Soup spilled from a serving robot's trays must not reach the electronics in its base, and this lid closes the base's top; it should hold a litre. Heights are above the floor, positions from the robot's vertical axis. The lid fills a round opening of 238 mm radius, cut flat by columns 194.5 mm ahead and behind. The ring round the opening is 368 mm high. A foam tape, 2 mm thick, seals the lid's edge and wants 30% of squeeze. Only at the lid's four corners, where the columns flare out above it, the tape meets nothing for some 20 mm; what passes there falls outside the chassis. Four posts with M4 threads end at 351 mm: 170 mm to each side and 44 mm ahead, and 72 mm to each side and 100 mm behind. Tray rails pass above at 396 mm. The lid must come out sideways between ring and rails with the trays in place. It is wiped daily with cleaners. Volume: 1,500 a year.

The way out decides the height: between ring and rails there are 396 - 368 = 28 mm. The lid is 24 mm from its highest face to its lowest, so lifted by 20 mm it slides out with a little air above and below.

Within that I make an eight-sided well 21 mm deep with sides that lean 30 degrees from upright, easy to wipe. It holds about 2 litres. Its floor, 3 mm thick, rests on the four posts with 4.5 mm holes, which need sealing washers, as they lie in the wet.

The outline stays 1.4 mm inside the opening and the columns, give or take 0.2 mm for the draft of the edge, which squeezes the 2 mm tape by 20 to 40%, with the wanted 30% in the middle. The rim reaches down to 361 mm, so the tape has an edge to stick to, and the top edge is bevelled.

It is moulded in ABS with 3 mm walls. The mould opens upward, the well reaches down into the core, and there are no undercuts.

The part in CadQuery (millimetres):

```python
"""Deck."""

import math
import cadquery as cq

SIDES = (1, -1)
FAR = 600  # beyond the lid on every side
CLEAR = {3: 3.4, 4: 4.5, 5: 5.5, 6: 6.6, 10: 10.5}  # ISO 273
WALL = 3
INSIDE_R = WALL / 2
RING_OPEN = 238
COLUMN_IN = 194.5
DECK_GAP = 1.4
DECK_R, DECK_LOW, DECK_Z, DECK_TOP, DECK_BEVEL = RING_OPEN - DECK_GAP, 361, 367, 375, 12
WELL = ((168, 135), (220, 45))
WELL_DEPTH = 21
WELL_SLOPE = 30
DECK_FRONT_SCREW = (170, -44)
DECK_REAR_SCREW = (72, 100)
DECK_SCREWS = [(s * x, y) for x, y in (DECK_FRONT_SCREW, DECK_REAR_SCREW) for s in SIDES]


def cos(degrees):
    return math.cos(math.radians(degrees))


def tan(degrees):
    return math.tan(math.radians(degrees))


def mirrored(points):
    """The points, then their mirror images across x = 0 in reverse order."""
    return [*points, *((-x, y) for x, y in reversed(points) if x)]


def well(wall=0):
    (x0, y0), (x1, y1) = WELL
    slope = cq.Vector(x1 - x0, y1 - y0, 0).normalized()

    def plan(z):
        inset = (DECK_TOP - z) * tan(WELL_SLOPE) - wall / cos(WELL_SLOPE)
        front = (x0 - inset * (1 - slope.x) / -slope.y, y0 - inset)
        side = (x1 - inset, y1 - inset * (1 + slope.y) / slope.x)
        points = mirrored([front, side, (side[0], -side[1]), (front[0], -front[1])])
        sketch = cq.Sketch().polygon([*points, points[0]]).vertices().fillet(12 + wall)
        return sketch.moved(cq.Location(cq.Vector(0, 0, z)))

    return (
        cq.Workplane("XY")
        .placeSketch(plan(DECK_TOP - WELL_DEPTH - wall), plan(DECK_TOP + 1))
        .loft(ruled=True)
        .faces("<Z")
        .edges()
        .fillet(INSIDE_R + wall)
    )


def deck_body(wall=0):
    """The deck's outside; with a wall, the room under it."""
    low, half = DECK_LOW - wall, COLUMN_IN - DECK_GAP - wall
    shoulder = (DECK_R - DECK_BEVEL - wall / 2, DECK_TOP - wall)
    section = (
        cq.Sketch()
        .polygon([
            (0, low),
            (DECK_R - wall, low),
            (DECK_R - wall - 0.2, DECK_Z - wall / 2),
            shoulder,
            (0, DECK_TOP - wall),
            (0, low),
        ])
        .vertices(cq.NearestToPointSelector((*shoulder, 0)))
        .fillet(6 - wall)
    )
    disc = cq.Workplane("XZ").placeSketch(section).revolve(360, (0, 0, 0), (0, 1, 0))
    sides = (
        cq.Workplane("YZ")
        .workplane(offset=-FAR)
        .polyline([
            (-half - 0.2, low - 1),
            (half + 0.2, low - 1),
            (half - 0.3, DECK_TOP + 5),
            (0.3 - half, DECK_TOP + 5),
        ])
        .close()
        .extrude(2 * FAR)
    )
    return disc.intersect(sides)


def deck_room():
    def rounded(edge):
        c = edge.Center()
        return c.z > DECK_LOW and (c.z < DECK_Z or abs(c.y) > WELL[0][1])

    return deck_body(WALL).edges().filter(rounded).fillet(INSIDE_R)


# the well's outside, up into the deck's plate
bowl = well(WALL).intersect(
    cq.Workplane("XY").box(2 * FAR, 2 * FAR, DECK_TOP - WALL + 0.5, centered=(True, True, False))
)


def meets_bowl(edge):
    """Whether the edge runs where the bowl meets the ceiling of the room."""
    middle = cq.Vertex.makeVertex(*edge.positionAt(0.5).toTuple())
    return edge.Center().z > DECK_TOP - WALL - 2 and bowl.val().distance(middle) < 0.005


deck = deck_body().cut(deck_room()).union(bowl)
deck = deck.edges().filter(meets_bowl).fillet(INSIDE_R)
deck = deck.cut(well())
deck = (
    deck.copyWorkplane(cq.Workplane("XY", origin=(0, 0, DECK_TOP)))
    .pushPoints(DECK_SCREWS)
    .hole(CLEAR[4])
)

result = deck
```
